A live copper sheet, 160 mm square, must be kept at least 3 mm from the steel end plate of an electrolyser by a part that also passes 50 kN of clamp and four fluid passages at up to 10 bar and 80 °C. From the centre, seen from the steel side, potassium hydroxide flows through 12 mm passages at (−60, −60) and (60, 60), hydrogen through 8 mm passages at (55, −55) and (−55, 55), and 8 mm stacking pins stand at (−69, 38) and (69, −38). On the copper side, O-rings held by the copper press on this part; on the steel side it must seal with the same 18 × 2.5 mm size round plate openings up to 12.8 mm wide. We build 300 stacks a year.

The part is spacer, insulator and seal carrier in one. Polypropylene resists the alkali. Its 30% of glass limits creep at 80 °C, which matters because any loss of thickness slackens the clamp. Over 160 × 160 mm, 50 kN averages only 2 MPa.

The sheet is 5 mm thick. On the steel side I mill four grooves 2 mm deep, which squeeze the 2.5 mm cord by 20% and leave 3 mm of plastic below. They are 3.3 mm wide with an outside diameter of 23 mm, so each O-ring already rests on the outer wall towards which the pressure pushes it. The inside diameter of 16.4 mm clears the 12.8 mm plate opening. The copper side stays plain, as a flat seat for the other O-rings.

The passages are 12 and 8 mm, the pin holes 8.4 mm. Drilling and milling from sheet suit 300 a year, and all four grooves share one size and one tool path.

The model, in build123d:

```python
"""Port insulator."""

from build123d import *

PACK_W = 160
INSULATOR_T = 5
INSULATOR_R = 0.5  # nearly square
LIQUID_OFFSET = 60
GAS_OFFSET = 55
LIQUID_D = 12
GAS_D = 8
INLET, OUTLET = (-LIQUID_OFFSET, -LIQUID_OFFSET), (LIQUID_OFFSET, LIQUID_OFFSET)
GAS_OUTLET, GAS_PLUGGED = (GAS_OFFSET, -GAS_OFFSET), (-GAS_OFFSET, GAS_OFFSET)
LIQUID_PORTS = [INLET, OUTLET]
GAS_PORTS = [GAS_OUTLET, GAS_PLUGGED]
PORTS = LIQUID_PORTS + GAS_PORTS
PLAY = 0.4  # on the diameter, round the guide pins
ORING_ID, ORING_CORD = 18, 2.5
ORING_OD = ORING_ID + 2 * ORING_CORD
ORING_GROOVE_W, ORING_GROOVE_H = 3.3, 2
PIN_D = 8
PIN_HOLE = PIN_D + PLAY
PIN_X, PIN_Y = 69, 38
PINS = [(-PIN_X, PIN_Y), (PIN_X, -PIN_Y)]


def layer_holes(liquid_d=LIQUID_D, gas_d=GAS_D, ported=True):
    """The two guide pin holes of a layer, and its four manifold holes."""
    with BuildSketch() as holes:
        with Locations(*PINS):
            Circle(PIN_HOLE / 2)
        if ported:
            with Locations(*LIQUID_PORTS):
                Circle(liquid_d / 2)
            with Locations(*GAS_PORTS):
                Circle(gas_d / 2)
    return holes.sketch


def plain_layer(thickness, corner_r, ported):
    holes = layer_holes(ported=ported)
    with BuildPart() as sheet:
        with BuildSketch():
            RectangleRounded(PACK_W, PACK_W, corner_r)
            add(holes, mode=Mode.SUBTRACT)
        extrude(amount=thickness)
    return sheet.part


blank = plain_layer(INSULATOR_T, INSULATOR_R, ported=True)
with BuildPart() as sheet:
    add(blank)
    with BuildSketch(Plane.XY.offset(INSULATOR_T)):  # grooves of the O-rings that seal it to the port plate
        with Locations(*PORTS):
            Circle(ORING_OD / 2)
            Circle(ORING_OD / 2 - ORING_GROOVE_W, mode=Mode.SUBTRACT)
    extrude(amount=-ORING_GROOVE_H, mode=Mode.SUBTRACT)

result = sheet.part
```
